Two drives of a welding station, one for travel and one for lift, each have a helical pinion on the end of a gearbox shaft. This part keeps the pinion from walking off.

- Shafts: 50 and 60 mm in diameter, each with a central M12 thread 24 mm deep. One part should suit both.
- The pinion's face stands 1 mm proud of the shaft's end.
- On the larger shaft the bore has a 1 mm chamfer, and the keyway is 18 mm wide and reaches 34.2 mm from the axis.
- The teeth's root circle is 92 mm.
- Thrust along the shaft: up to 14 kN.
- On the lift, a column wall passes 22 mm in front of the pinion's face.
- 80 a year, in a dusty hall.

A round plate with one central screw does the job. Because the pinion stands 1 mm proud, the plate clamps the pinion and not the shaft.

The diameter is 76 mm: outside the keyway, whose corners lie on a 70.7 mm circle, and inside the 92 mm root circle, so it never touches the rack. It bears on a ring from 62 to 76 mm, about 1,500 mm², so 14 kN presses with only 9 MPa.

The wall 22 mm away decides the screw. With 12 mm of plate, 10 mm remains, and the 12 mm head of an M12 cap screw would strike the column. So the hole is countersunk, which still leaves about 5 mm of steel under the cone. The M12 thread carries 14,000 / 84 = 167 MPa.

It is cut from S355 plate, drilled, countersunk and zinc plated.

CAD program (build123d, mm):

```python
"""Pinion plate."""

from build123d import *

CUT = Mode.SUBTRACT
CLEAR = {3: 3.4, 4: 4.5, 5: 5.5, 6: 6.6, 8: 9, 10: 11, 12: 13.5, 16: 17.5, 20: 22}
SUNK_HEAD = 2.24  # ISO 10642: head over thread
PINION_PLATE = (76, 12)
PINION_SCREW = 12


def rod(d, z0, z1, mode=Mode.ADD):
    with Locations((0, 0, (z0 + z1) / 2)):
        Cylinder(d / 2, abs(z1 - z0), mode=mode)


def outline(points):
    """A face through (x, y) corners; a third figure rounds that corner."""
    with BuildSketch() as s:
        area = sum(a[0] * b[1] - b[0] * a[1] for a, b in zip(points, points[1:] + points[:1]))
        Polygon(*[p[:2] for p in (points if area > 0 else points[::-1])], align=None)
        for p in points:
            if len(p) > 2:
                fillet(s.vertices().sort_by_distance((p[0], p[1], 0))[0], p[2])
    return s.sketch


def spun(points, mode=Mode.ADD):
    """A (radius, z) profile turned about z."""
    add(Solid.revolve(Plane.XZ * outline(points).face(), 360, Axis.Z), mode=mode)


def sunk(points, size, top):
    """Countersunk clearance holes through a plate that lies on z = 0."""
    head, hole = SUNK_HEAD * size / 2, CLEAR[size] / 2
    with Locations(*points):
        spun([(0, 0), (hole, 0), (hole, top - head + hole), (head, top), (0, top)], CUT)


with BuildPart() as p:
    rod(PINION_PLATE[0], 0, PINION_PLATE[1])
    sunk([(0, 0)], PINION_SCREW, PINION_PLATE[1])

result = p.part
```
